Each stator tooth of a small 200 V servo motor carries a coil of 0.19 mm enamelled wire, and this part insulates one side of that coil from the iron and from the next coil. The tooth is 2.7 mm wide and 34 mm long, its slot runs from 10.2 to 15.5 mm from the motor's axis and ends at a line 15° from the tooth's middle, and at both ends a plastic bar as wide as the tooth stands 1.5 mm past the iron. The coil is wound with this part already in place and is later set in resin; it runs at about 120 °C, wire and iron must stay 1.5 mm apart along any surface, and 24,000 are needed a year.

Slot space is worth copper, so the insulation is a class F laminate of polyester film and fleece, only 0.15 mm thick. It is cut flat by laser and folded over a hot form.

- The film follows the tooth's flank, the inner shoe and the yoke, and has a flap at each end. The flaps stay open for the winder and are folded shut over the finished coil.
- Shut, they overlap by 1.5 mm, so the seam keeps the required distance.
- The neighbouring coil is wrapped in the same way, so two films lie between phases.
- Beside the tooth, along the shoe and on the inner flap, the film ends 1.5 mm past the iron, level with the plastic bar. A longer film would stand in the way of the wire as it crosses the bar.
- At the yoke and on the outer flap it reaches 4 mm past the iron, 42 mm in all, and shields the coil's heads where they bulge sideways.

The model, in FreeCAD:

```python
"""Slot liner. Polyester film that wraps one side of a coil; its flaps are folded shut after the winding, and part the phases."""

import math
import FreeCAD as App
import Part
from FreeCAD import Vector

SLIP = 0.03
SLOTS = 12
SHEET_T = 0.5
SHEETS = 68
STACK_L = SHEETS * SHEET_T
TOOTH_W = 2.7
SHOE = 10.2
YOKE = 15.5
HALF_SLOT = 180 / SLOTS
LINER_T, LINER_LAP, CREEPAGE, LINER_PAST = 0.15, 1.5, 1.5, 4  # the liner stands past the iron by CREEPAGE, and by LINER_PAST round the coil's heads


def polar(r, degrees):
    return r * math.cos(math.radians(degrees)), r * math.sin(math.radians(degrees))


def slope(degrees):
    return math.tan(math.radians(degrees))


def rounded_polygon(corners):
    """A face through (x, y, radius) corners."""
    points = [Vector(x, y, 0) for x, y, r in corners]
    bends = []
    for i, (x, y, r) in enumerate(corners):
        p = points[i]
        if not r:
            bends.append((p, None, p))
            continue
        u = (points[i - 1] - p).normalize()
        v = (points[(i + 1) % len(points)] - p).normalize()
        half = u.getAngle(v) / 2
        setback = r / math.tan(half)
        middle = p + (u + v).normalize() * (r / math.sin(half) - r)
        bends.append((p + u * setback, middle, p + v * setback))
    edges = []
    for i, (start, middle, end) in enumerate(bends):
        edges.append(Part.LineSegment(bends[i - 1][2], start).toShape())
        if middle is not None:
            edges.append(Part.Arc(start, middle, end).toShape())
    return Part.Face(Part.Wire(edges))


def beside(x, apart=0):
    """How far across the tooth on the x axis a point lies that keeps so far from the slot's middle."""
    return x * slope(HALF_SLOT) - apart / math.cos(math.radians(HALF_SLOT))


def liner_corners(inset):
    """One face of the liner: the inner flap, the tooth's shoe, flank and yoke, and the outer flap, which laps over the inner one."""
    shoe, flank, yoke, r = SHOE + inset, TOOTH_W / 2 + inset, YOKE - inset, 2 * LINER_T - inset
    lapped = LINER_T + SLIP + inset
    on_flap = lambda along, apart: tuple(Vector(SHOE, beside(SHOE), 0) + Vector(*polar(along, HALF_SLOT), 0) + Vector(*polar(apart, HALF_SLOT - 90), 0))[:2]
    return [(*on_flap(LINER_T + LINER_LAP, lapped), 0), (shoe, beside(shoe, lapped), r), (shoe, flank, r), (yoke, flank, r), (yoke, beside(yoke, inset), r), (*on_flap(LINER_T, inset), 0)]


liner_l = STACK_L + 2 * LINER_PAST
profile = rounded_polygon(liner_corners(0) + liner_corners(LINER_T)[::-1])
liner = profile.translated(Vector(0, 0, -liner_l / 2)).extrude(Vector(0, 0, liner_l))

low = [(SHOE - 1, 0), (YOKE + 1, 0), (YOKE + 1, TOOTH_W / 2 + 2 * LINER_T), (YOKE - 1, TOOTH_W / 2 + 2 * LINER_T), *[(x, beside(x, LINER_T + SLIP / 2)) for x in (YOKE - 1, SHOE - 1)]]
for way in (-1, 1):
    z = way * (STACK_L / 2 + CREEPAGE)
    outline = Part.makePolygon([Vector(x, y, z) for x, y in low + low[:1]])
    liner = liner.cut(Part.Face(outline).extrude(Vector(0, 0, way * LINER_PAST)))

result = liner
Part.show(result)
```
